The camera on a robot's tool shakes because its bracket springs at the fold. Design a stiffener to be welded into the corner.

The bracket is 3 mm sheet of aluminium 5052, folded to a right angle with an inner radius of 3.5 mm. Measure from the corner where its inner faces would meet. Where the stiffener goes, the foot is 68 mm long and the wall 75 mm high; the foot is 52 mm wide. Two M6 screws hold the foot, 24 mm from the wall and 13 mm to each side of the stiffener's middle. Their heads are 10 mm across and need room for a key.

The camera weighs 0.4 kg. Its centre is 46 mm up the wall and 75 mm to one side of the stiffener's middle, where the wall reaches out past the foot. A knock there, square to the wall, may reach 100 N. We build 1,500 a year.

In the bare bracket, strength isn't the trouble. A 100 N knock bends the fold with 100 × 46 = 4,600 N mm, about 57 N/mm², and twists it with 100 × 75 = 7,500 N mm, about 47 N/mm² in shear. Together they count as some 100 N/mm², and the sheet yields at about 160. But the opening of the fold alone would let the camera give by around 1 mm, and that blurs a picture. A triangular web across the corner stops the fold from opening.

The web alone doesn't cure the shake. The camera hangs 75 mm to its side, and in 3 mm sheet the wall between them still bends by 100 × 75³ / (3 × 70,000 × 176), about 1.1 mm. At the weld that means about 65 N/mm², and welding may soften the sheet until it yields at just that. So the bracket's designer is asked for 6 mm sheet, and the web is drawn to suit. It shouldn't be made before the bracket is changed, since on 3 mm sheet the shake would stay. The wall then bends by 100 × 75³ / (3 × 70,000 × 1,350), about 0.15 mm, with 17 N/mm² at the weld. The thicker bracket needs an inner radius of 9 mm and screws 4 mm longer; its foot and wall keep their sizes from the inner corner.

It runs 62 mm along the foot and 70 mm up the wall, nearly all there is, and leaves a few millimetres at each end for the weld to finish. Both tips are cut off 4 mm wide, since a sharp point would melt away. At the corner a 12 mm bevel clears the thicker bracket's inner radius of 9 mm.

The web is 6 mm thick, like the thicker bracket, so both sides heat evenly. That leaves 5 mm between it and each screw head, so the weld's legs are kept to 3 mm. The alloy is the bracket's own, 5052-H32, which welds well. It is laser-cut, and anodised together with the bracket after welding.

The part in CadQuery (millimetres):

```python
"""Camera gusset."""

import cadquery as cq

SHEET = 6  # as thick as the bracket is to be
CAMERA_GUSSET = (62, 70, 12)  # its legs along the foot and the wall, and the bevel that clears an inner radius of 9

foot, wall, relief = CAMERA_GUSSET
result = (
    cq.Workplane("XY")
    .polyline([(-relief, 0), (0, relief), (0, wall), (-4, wall), (-foot, 4), (-foot, 0)])
    .close()
    .extrude(SHEET)
)
```
